In a drone's camera gimbal this link joins the roll motor to the camera. Origin where the axes cross; x is the pitch axis, y rearward along roll, z up, in mm. The camera is a barrel of radius 8.5, x ±11.7. The pitch motor, 12 across, mounts at x 12 facing inward, by two M1.6 screws at z ±3.75. Opposite, a hollow pin with a 5.53 seat is pressed in from x -13.4. The roll motor's 12 mm rotor lies behind y 10.9, with two M1.6 screws at z ±3.75 driven from the front. Leads with 2.2 x 1.1 plugs come forward through its 3.2 bore and go round to the outside of both ends. There the camera's leads enter through the hollow pin and through the pitch motor's 3.2 hollow shaft, and the pitch motor's own lead meets its mounting face at y 3.3. A groove in the barrel's end at x -11.7, 1.6 deep outside radius 6.1, expects a stop between z 1.9 and 4.1. Lugs above, at x ±4.6 to ±6.3, expect a top edge 5.2 over the roll axis. Peak torque is 4 mN m; 20,000 a year.

A U-shaped fork holds the barrel at both ends. Die-cast A380 keeps it stiff at about 1.4 mm thick, and the volume pays for the die. The bar's front face lies at y 9.5, 1 mm clear of the barrel.

Each arm ends in an eye of 7 mm radius and tapers toward the bar, whose top edge is then where the roll lugs expect it. A 12.4 mm disc on the bar backs the roll rotor.

The leads decide the bar's middle: a slot 19.6 x 3.2 mm runs out past the rotor on both sides, so they can come forward through the shaft and return to the outside of the arms. The screws sit above and below it.

The pitch motor's screw holes are 2 mm, which lets the motor centre itself on the far bearing before tightening. The pin's hole is 5.5 mm for a press fit. A cast lug at the idler end, reaching forward to y 6.4, is the pitch stop.

The part in build123d (millimetres):

```python
"""Roll yoke."""

import math
from functools import cache
from build123d import *

SIDES = (1, -1)
GM_D = 12
GM_CIRCLE = 7.5
YOKE_IN, YOKE_T, YOKE_BAR, YOKE_R = 12, 1.4, 9.5, 7
ALONG_X = Plane.YZ  # sketch (y, z), height +x
ALONG_Y = Plane((0, 0, 0), (1, 0, 0), (0, -1, 0))  # sketch (x, z), height -y


def tan(degrees):
    return math.tan(math.radians(degrees))


def outline(points, inset=0.0):
    """A polygon through (x, y) or (x, y, corner radius), its sides moved in by inset."""
    at = [Vector(p[0], p[1]) for p in points]
    hand = math.copysign(1, sum(a.cross(b).Z for a, b in zip(at, at[1:] + at[:1])))
    corners = []
    for k, p in enumerate(at):
        u, v = (p - at[k - 1]).normalized(), (at[(k + 1) % len(at)] - p).normalized()
        nu, nv = Vector(-u.Y, u.X) * hand, Vector(-v.Y, v.X) * hand
        mitre, convex = (nu + nv) / (1 + nu.dot(nv)), math.copysign(1, u.cross(v).Z * hand)
        p = p + mitre * inset
        if len(points[k]) < 3 or not points[k][2]:
            corners.append([p])
            continue
        r = max(points[k][2] - convex * inset, 0.1) * convex
        centre = p + mitre * r
        corners.append([centre - nu * r, centre - mitre.normalized() * r, centre - nv * r])
    return joined(corners)


def belt(circles, inset=0.0):
    """The outline that runs anticlockwise round circles (x, y, radius); a negative radius is a hollow."""
    wheels = [(Vector(x, y), r - inset) for x, y, r in circles]
    outs = [math.atan2((b - a).Y, (b - a).X) - math.acos((r - s) / (b - a).length) for (a, r), (b, s) in zip(wheels, wheels[1:] + wheels[:1])]
    corners = []
    for k, (centre, r) in enumerate(wheels):
        turn = (outs[k] - outs[k - 1]) % math.tau if r > 0 else -((outs[k - 1] - outs[k]) % math.tau)
        corners.append([centre + Vector(math.cos(a := outs[k - 1] + turn * t), math.sin(a)) * r for t in (0, 0.5, 1)])
    return joined(corners)


def joined(corners):
    """The wire through corners: each a point, or the three points of an arc."""
    edges = []
    for a, b in zip(corners, corners[1:] + corners[:1]):
        if len(a) == 3:
            edges.append(Edge.make_three_point_arc(*a))
        if (a[-1] - b[0]).length > 1e-6:
            edges.append(Edge.make_line(a[-1], b[0]))
    return Wire(edges)


def stack(plan, levels, at=Plane.XY, draw=outline):
    """A ruled solid through a plan at (height, inset) levels."""
    return Solid.make_loft([draw(plan, inset).moved(at.location * Location((0, 0, z))) for z, inset in levels], ruled=True)


def prism(plan, z0, z1, draft=0.0, inset=0.0, at=Plane.XY, draw=outline):
    """A plan drawn from z0 to z1, narrowing that way by its draft."""
    if draft:
        return stack(plan, [(z0, inset), (z1, inset + abs(z1 - z0) * tan(draft))], at, draw)
    return Solid.extrude(Face(draw(plan, inset).moved(at.location * Location((0, 0, z0)))), at.z_dir * (z1 - z0))


def box(x0, x1, y0, y1, r=0.0):
    return [(x0, y0, r), (x1, y0, r), (x1, y1, r), (x0, y1, r)]


def slot(x, y, length, width):
    return box(x - length / 2, x + length / 2, y - width / 2, y + width / 2, min(length, width) / 2 - 0.05)


def post(d, z0, z1, xy=(0, 0), draft=0.0, at=Plane.XY):
    """A round pin of diameter d at z0, narrowing toward z1 by its draft."""
    base, h = Plane(at.from_local_coords((*xy, z0)), at.x_dir, at.z_dir * math.copysign(1, z1 - z0)), abs(z1 - z0)
    return Solid.make_cone(d / 2, d / 2 - h * tan(draft), h, base) if draft else Solid.make_cylinder(d / 2, h, base)


GM_HOLES = [(s * GM_CIRCLE / 2, 0) for s in SIDES]
GM_BORE = 3.2
PITCH_LUG, PITCH_LUG_Y = (-12.3, -10.4, 1.9, 4.1), 6.4  # on the yoke: x and z from and to, and its tip
IDLER_HOLE = 5.5
YOKE_OUT, YOKE_BACK, YOKE_FILLET = YOKE_IN + YOKE_T, YOKE_BAR + YOKE_T, 1
YOKE_SLOT = (9.8, GM_BORE / 2)  # half length and half width of the leads' way in the bar
BAR_HOLES = [(1.8, xy[::-1]) for xy in GM_HOLES]
PITCH_HOLES = [(GM_BORE, (0, 0)), (2.7, (GM_CIRCLE / 2, 0)), *((2, xy[::-1]) for xy in GM_HOLES)]  # two leads, and two screws with room for the motor to centre on the idler
YOKE_TAIL = (YOKE_BACK + 2, 4.4)  # the arms taper from their eyes to this circle


def yoke_fork(stock):
    """The inside of the fork, with stock on the motor's arm; the idler's arm stays as cast."""
    return [(YOKE_IN - stock / 2, -9), (YOKE_IN - 2.5 * stock, YOKE_BAR, YOKE_FILLET), (0.1 - YOKE_IN, YOKE_BAR, YOKE_FILLET), (-YOKE_IN - 0.25, -9)]


def yoke_side(inset=0):
    return prism([(0, 0, YOKE_R - inset), (YOKE_TAIL[0], 0, YOKE_TAIL[1] - inset)], -15, 15, at=ALONG_X, draw=belt)


def yoke_blank(stock):
    """The yoke without its holes."""
    plan = [(YOKE_OUT, YOKE_BACK, 2.4), (YOKE_OUT, -9), *yoke_fork(stock), (-YOKE_OUT, -9), (-YOKE_OUT, YOKE_BACK, 2.4)]
    with BuildPart() as yoke:
        add(prism(plan, -8, 8) & yoke_side())
        add(post(GM_D + 0.4, -YOKE_BAR, -YOKE_BACK, draft=2, at=ALONG_Y))
        add(prism(box(*PITCH_LUG), -PITCH_LUG_Y, -YOKE_BAR - 0.2, -1, at=ALONG_Y))
        add(prism(slot(0, 0, 2 * YOKE_SLOT[0], 2 * YOKE_SLOT[1]), -YOKE_BAR, -YOKE_BACK, -2, at=ALONG_Y), mode=Mode.SUBTRACT)
    return yoke.part


@cache
def make_roll_yoke():
    with BuildPart() as yoke:
        add(yoke_blank(0))
        add([post(d, -9, -12, xy, at=ALONG_Y) for d, xy in BAR_HOLES], mode=Mode.SUBTRACT)
        add([post(d, 11.5, 14, xy, at=ALONG_X) for d, xy in PITCH_HOLES] + [post(IDLER_HOLE, -11.5, -14, at=ALONG_X)], mode=Mode.SUBTRACT)
    return yoke.part


result = make_roll_yoke()
```
